Covers the motors and wiring behind a robot's travelling head plate. Datum: the plate's mid-plane (distances rearwards) and the top of the beam below (heights).

- The plate is 67.4 mm wide, with M3 threads in both edges at heights 11 and 78.
- A frame's rear face stands at 118.8, with M3 nuts 18 mm either side of an 8 mm turning rod, all at height 31.
- An M20 gland for the head's cable sits on top at 89, on the centre line.
- A second cover begins above height 88, from 50 forwards; its side edges stand 5.6 mm in front of the mid-plane. Its lower sides, in line with the hood's, reach up to height 5.5, from 5 behind the mid-plane forwards.
- A motor's rear face is at 47, from height 57 up.
- Screw heads on the beam reach height 2.2.
- Two motors must lose their heat to room air; no finger may reach in through the vents.
- It has to slide on from behind.
- Yearly need: 400.

Sliding on from behind means no front wall and no floor: the hood is a roof, two sides and a rear wall. It is laser-cut from 1.2 mm DC01, bent and powder coated; 400 a year would not repay a mould.

Inside it is 67.6 mm wide, so the sides lie on the plate's edges. The lower edge is at height 6, clear of the beam's screws and 0.5 mm above the second cover's lower sides. The rear wall rests on the frame and is screwed to it beside a 12 mm hole for the rod. Its ends turn round the corners at 2 mm inside radius, which puts the seams on the sides.

Heat leaves through 40 slots in each side and 11 in the rear, together about 76 cm². Each is 2.6 mm wide, too narrow for a finger.

The roof carries the gland in a 20.4 mm hole. It runs on to 56 across its whole width, 9 mm short of the motor. Up to the second cover this leaves a gap of 6 mm, too narrow for a finger. A roof that ended at 68 in the middle would leave an opening 18 mm long and over 40 mm wide, and a finger could reach in to the wiring.

CAD program (build123d, mm):

```python
"""Hood. x runs forwards and z up; the plate's mid-plane is at x = 95, the top of the beam at z = 364."""

from build123d import *

COVER_T = 1.2
CLEAR = {3: 3.4, 4: 4.5, 5: 5.5}
GLAND_HOLE = 20.4
HEAD_HALF = 35
HOOD_BACK, HOOD_FRONT, HOOD_Z0, HOOD_TOP = -25, 100, 370, 451.5
HOOD_ROOF_END, HOOD_CORNER_R = 39, 4  # the roof ends 6 mm behind the second cover, too little for a finger
CORNER_R, CORNER_REACH = 2, 6
VENT_W, VENT_PITCH = 2.6, 5.2
SIDE_VENTS, SIDE_VENT_X, SIDE_VENT_Z, SIDE_VENT_L = 20, 37.5, (391, 429.5), 33
REAR_VENTS, REAR_VENT_Z, REAR_VENT_L = 11, 430.5, 31
HOOD_SCREW_Z, COVER_SCREW_Z = (375, 442), (295, 363.5)
HOOD_GLAND_X = 6
KNOB_Z = 395
KNOB_SCREW_Y = 18
PLATE_BACK = 91
PLATE_FRONT = 99
PLATE_MID = (PLATE_BACK + PLATE_FRONT) / 2
AXES = {"x": (1, 0, 0), "y": (0, 1, 0), "z": (0, 0, 1)}
CUT = Mode.SUBTRACT


def row(count, pitch, middle=0):
    return [middle + (k - (count - 1) / 2) * pitch for k in range(count)]


def pair(pitch, middle):
    return [(u, middle[1]) for u in row(2, pitch, middle[0])]


def outline(corners):
    """A polygon; a third number rounds that corner."""
    with BuildSketch() as sketch:
        Polygon(*[c[:2] for c in corners], align=None)
        for corner in corners:
            if len(corner) > 2 and corner[2]:
                fillet(sketch.vertices().sort_by_distance((*corner[:2], 0))[0], corner[2])
    return sketch.sketch


def rectangle(u0, u1, v0, v1, r=0):
    return outline([(u0, v0, r), (u1, v0, r), (u1, v1, r), (u0, v1, r)])


def circles(points, d):
    with BuildSketch() as sketch:
        with Locations(*points):
            Circle(d / 2)
    return sketch.sketch


def slots(points, length, width, angle=0):
    with BuildSketch() as sketch:
        with Locations(*points):
            SlotOverall(length, width, rotation=angle)
    return sketch.sketch


def folded(line, t, r=None, radii=None):
    """The section of a bent sheet, which lies to the left of the line. r: the inside radius; radii: another one at some corners."""
    points = [Vector(*p) for p in line]
    ways = [(b - a).normalized() for a, b in zip(points, points[1:])]
    lefts = [Vector(-w.Y, w.X) for w in ways]
    near, far = [line[0]], [tuple(points[0] + lefts[0] * t)[:2]]
    for k in range(1, len(ways)):
        inside, turns_left = (radii or {}).get(k, r or t), ways[k - 1].cross(ways[k]).Z > 0
        near.append((*line[k], inside + t * turns_left))
        far.append((*tuple(points[k] + (lefts[k - 1] + lefts[k]) * t)[:2], inside + t * (not turns_left)))
    return outline([*near, line[-1], tuple(points[-1] + lefts[-1] * t)[:2], *far[::-1]])


def prism(axis, sketch, a, b, mode=Mode.ADD):
    """Extrudes a sketch along an axis from a to b. The sketch's axes are y z, x z or x y."""
    plane = {"x": Plane.YZ.offset(min(a, b)), "y": Plane.XZ.offset(-min(a, b)), "z": Plane.XY.offset(min(a, b))}[axis]
    extrude(plane * sketch, abs(b - a), dir=AXES[axis], mode=mode)


def block(x0, x1, y0, y1, z0, z1, mode=Mode.ADD):
    prism("z", rectangle(x0, x1, y0, y1), z0, z1, mode)


def drill(axis, points, d, a, b):
    prism(axis, circles(points, d), a, b, CUT)


SIDE_SCREWS = [(PLATE_MID, z) for z in HOOD_SCREW_Z + COVER_SCREW_Z]
KNOB_SCREWS = pair(2 * KNOB_SCREW_Y, (0, KNOB_Z))
ROD_D = 8


def rear_wall(x, low, top):
    """A wall folded down from the roof, with its ends turned round the corners."""
    reach, narrow = x + CORNER_REACH, HEAD_HALF - CORNER_R - 2 * COVER_T
    prism("y", folded([(reach + 1, top), (x, top), (x, low)], COVER_T), -narrow, narrow)
    prism("z", folded([(reach, HEAD_HALF), (x, HEAD_HALF), (x, -HEAD_HALF), (reach, -HEAD_HALF)], COVER_T, CORNER_R), low, top - 2.5 * COVER_T)  # a relief at each upper corner and a seam beside it
    return reach + 0.4


inner, bend = HEAD_HALF - COVER_T, 2 * COVER_T
with BuildPart() as hood:
    start = rear_wall(HOOD_BACK, HOOD_Z0, HOOD_TOP)
    step = HOOD_ROOF_END + COVER_T
    side = [(start, HOOD_Z0), (HOOD_FRONT, HOOD_Z0), (HOOD_FRONT, HOOD_TOP, HOOD_CORNER_R), (step, HOOD_TOP), (step, HOOD_TOP - bend), (start, HOOD_TOP - bend)]
    prism("x", folded([(HEAD_HALF, HOOD_Z0), (HEAD_HALF, HOOD_TOP), (-HEAD_HALF, HOOD_TOP), (-HEAD_HALF, HOOD_Z0)], COVER_T), start, HOOD_ROOF_END)
    block(HOOD_BACK + bend + 0.5, start, 1 - inner, inner - 1, HOOD_TOP - COVER_T, HOOD_TOP)
    for s in (-1, 1):
        prism("y", outline(side), s * inner, s * HEAD_HALF)
    prism("y", slots([(x, z) for x in row(SIDE_VENTS, VENT_PITCH, SIDE_VENT_X) for z in SIDE_VENT_Z], SIDE_VENT_L, VENT_W, 90), -HEAD_HALF, HEAD_HALF, CUT)
    prism("x", slots([(y, REAR_VENT_Z) for y in row(REAR_VENTS, VENT_PITCH)], REAR_VENT_L, VENT_W, 90), HOOD_BACK, HOOD_BACK + COVER_T, CUT)
    drill("y", SIDE_SCREWS[:2], CLEAR[3], -HEAD_HALF, HEAD_HALF)
    drill("z", [(HOOD_GLAND_X, 0)], GLAND_HOLE, HOOD_TOP - COVER_T, HOOD_TOP)
    drill("x", [(0, KNOB_Z)], ROD_D + 4, HOOD_BACK, HOOD_BACK + COVER_T)
    drill("x", KNOB_SCREWS, CLEAR[3], HOOD_BACK, HOOD_BACK + COVER_T)

result = hood.part
```
